In a small dosing head, a stepper sits on this part and drives a screw downward through it. The guide rods also end here.

Datum: underside z = 0; x back from the head's front face; y from the middle.

- Motor face at z = 8, axis x = 27, y = 0: NEMA 11, pilot 22 x 2 mm, four M2.5 threads on a 23 mm square. Screw 4.76 mm.
- Side wall at y = 15.3: 2 mm pins, 2.8 mm long, at x = 8 and 27; M3 screws at x = 22 and 32; all at z = 3.5.
- Front wall from x = 0 to 4, square to the side wall: the plate must stay clear of it.
- 5 mm rods at x = 10.5, y = ±8, ending at z = 8. The rod at -8 guides; the other must float sideways.
- A moving tongue passes upright at y = 0, 7.6 wide, from x = 4.5 to 12.4.
- The carriage stops flat against the underside.
- Sensor board at x = 41.5: M2.5 at y = -4, z = 3.5.
- Thrust 40 N upward at the motor; 300 a year.

The thrust acts 15.3 mm from the wall, so it tries to peel the plate off: 40 x 15.3 = 612 N·mm. With 8 mm of thickness the wall screws sit 4.5 mm below the upper edge and share 136 N, easy for two M3. I mill the plate from 6061.

A 22.04 mm seat, 2.2 deep, centres the motor's pilot. The motor screws come from below, in counterbores 3 mm deep that hide their heads from the carriage.

The tongue gets a notch 8.6 mm wide, open to the front, with 0.5 mm each side. It ends at x = 14.5, which leaves 1.5 mm of metal before the pilot seat, or 1.2 at the seat's chamfer.

The guiding rod has a reamed hole and the other a slot with 0.3 mm of float each way. The pins likewise have one hole and one slot, so the plate is located only once in each direction.

The part in CadQuery (millimetres):

```python
"""Motor plate."""

import math
import cadquery as cq

PITCH = {2: 0.4, 2.5: 0.45, 3: 0.5, 5: 0.8, 6: 1, 8: 1.25}
CLEAR = {2.5: 2.9, 3: 3.4}
POINT = 118
LEAD_IN = 0.3
PX = (1, 0, 0)
NX = (-1, 0, 0)
NY = (0, -1, 0)
PZ = (0, 0, 1)
NZ = (0, 0, -1)


class Holes:
    """A pattern of like holes: their mouths, the way in, size and depth."""

    def __init__(self, at, way, d, depth, kind="drill", through=True, mouth=0, recess=()):
        self.at = at
        self.way = way
        self.d = d
        self.depth = depth
        self.kind = kind  # drill, tap, ream or flat
        self.through = through
        self.mouth = mouth  # diameter of a 90 degree countersink or lead-in
        self.recess = recess  # counterbore: diameter, depth

    @property
    def core(self):
        """Diameter of the drill."""
        return {"tap": self.d - PITCH.get(self.d, 0), "ream": round((self.d - 0.2) * 20) / 20}.get(self.kind, self.d)

    @property
    def drilled(self):
        """Depth of the drill's full diameter."""
        return self.depth + (0 if self.through else {"tap": 2.5 * PITCH.get(self.d, 0), "ream": 0.8}.get(self.kind, 0))


HEAD_W = 40
SHEET = 1
WALL = 4
SIDE_OUT = HEAD_W / 2 - SHEET
SIDE_IN = SIDE_OUT - WALL
PLATE_T, PLATE_FRONT, PLATE_BACK, PLATE_NIB = 8, WALL + 0.4, 41.5, 1.5
SEAT_Y = SIDE_IN + 0.3
DOWEL_X = (8, 27)
DOWEL_D = 2
DOWEL_IN = 2.8
DOWEL_FLOAT = 0.5
MOTOR_PLATE_Y = -16
MOTOR_NOTCH = (14.5, 8.6)
NOTCH_R = 2.2
SIDE_HOLE_Z = 3.5
MOTOR_PLATE_SCREW_X = (22, 32)
SCREW_X = 27
MOTOR_HOLES = 23
PILOT_D = 22
PILOT_H = 2
GUIDE_X = 10.5
GUIDE_Y = 8
GUIDE_D = 5
GUIDE_FLOAT = 0.3  # the first rod guides; the second only stops the carriage turning, and finds its own place in slots
LIMIT_Y = -4
GUIDES = [(GUIDE_X, s * GUIDE_Y) for s in (-1, 1)]
MOTOR_SCREWS = [(SCREW_X + a * MOTOR_HOLES / 2, b * MOTOR_HOLES / 2) for a in (-1, 1) for b in (-1, 1)]
GUIDE_HOLE = Holes([(*GUIDES[0], PLATE_T)], NZ, GUIDE_D, PLATE_T, "ream", mouth=GUIDE_D + 2 * LEAD_IN)
DOWEL_HOLES = Holes([(x, SEAT_Y, SIDE_HOLE_Z) for x in DOWEL_X], NY, DOWEL_D, DOWEL_IN + 0.2, "ream", False, DOWEL_D + 0.7)
LIMIT_TAP = Holes([(PLATE_BACK, LIMIT_Y, SIDE_HOLE_Z)], NX, 2.5, 7.2, "tap", False)
PILOT_SEAT = Holes([(SCREW_X, 0, PLATE_T)], NZ, PILOT_D + 0.04, PILOT_H + 0.2, "flat", False, PILOT_D + 2 * LEAD_IN)
SCREW_WAY = Holes([(SCREW_X, 0, PLATE_T)], NZ, 6, PLATE_T)
MOTOR_BOLT_HOLES = Holes([(x, y, 0) for x, y in MOTOR_SCREWS], PZ, CLEAR[2.5], PLATE_T, recess=(5, 3))
MOTOR_SEAT_TAPS = Holes([(x, SEAT_Y, SIDE_HOLE_Z) for x in MOTOR_PLATE_SCREW_X], NY, 3, 7, "tap", False)


def bore(body, *patterns):
    """Cuts patterns of holes into the body."""
    for h in patterns:
        # half section of the hole: radius, depth
        section = [(0, 0)]
        if h.mouth:
            section += [(h.mouth / 2, 0), (h.d / 2, (h.mouth - h.d) / 2)]
        elif h.recess:
            section += [(h.recess[0] / 2, 0), (h.recess[0] / 2, h.recess[1]), (h.d / 2, h.recess[1])]
        else:
            section += [(h.d / 2, 0)]
        section += [(h.d / 2, h.depth)]
        if not h.through and h.kind != "flat":
            tip = h.core / 2 / math.tan(math.radians(POINT / 2))
            section += [(h.core / 2, h.depth), (h.core / 2, h.drilled), (0, h.drilled + tip)]
        else:
            section += [(0, h.depth)]
        tool = cq.Workplane("XZ").polyline(section).close().revolve(360, (0, 0), (0, 1)).val()
        for p in h.at:
            body = body.cut(cq.Workplane(obj=tool.moved(cq.Location(cq.Plane(origin=p, normal=h.way)))))
    return body


# A cross plate: it stands on the chassis' side wall, clear of the front wall and the corner.
plate = (
    cq.Workplane("XY")
    .polyline([
        (PLATE_FRONT, MOTOR_PLATE_Y),
        (PLATE_BACK - PLATE_NIB, MOTOR_PLATE_Y),
        (PLATE_BACK, MOTOR_PLATE_Y + PLATE_NIB),
        (PLATE_BACK, SEAT_Y),
        (PLATE_FRONT + PLATE_NIB, SEAT_Y),
        (PLATE_FRONT, SEAT_Y - PLATE_NIB),
    ])
    .close()
    .extrude(PLATE_T)
)

notch = (
    cq.Workplane("XY", origin=(MOTOR_NOTCH[0] / 2, 0, 0))
    .rect(*MOTOR_NOTCH)
    .extrude(PLATE_T)
    .edges("|Z")
    .fillet(NOTCH_R)
)

guide_slot = (
    cq.Workplane("XY")
    .pushPoints([GUIDES[1]])
    .slot2D(2 * GUIDE_FLOAT + GUIDE_D + 0.02, GUIDE_D + 0.02, 90)
    .extrude(PLATE_T)
)

dowel_slot = (
    cq.Workplane(cq.Plane(origin=DOWEL_HOLES.at[1], xDir=PX, normal=NY))
    .slot2D(2 * DOWEL_FLOAT + DOWEL_D + 0.02, DOWEL_D + 0.02)
    .extrude(DOWEL_HOLES.depth)
)

plate = plate.cut(notch).cut(guide_slot).cut(dowel_slot)
plate = bore(plate, GUIDE_HOLE, PILOT_SEAT, SCREW_WAY, MOTOR_BOLT_HOLES, DOWEL_HOLES, MOTOR_SEAT_TAPS, LIMIT_TAP)

result = plate
```
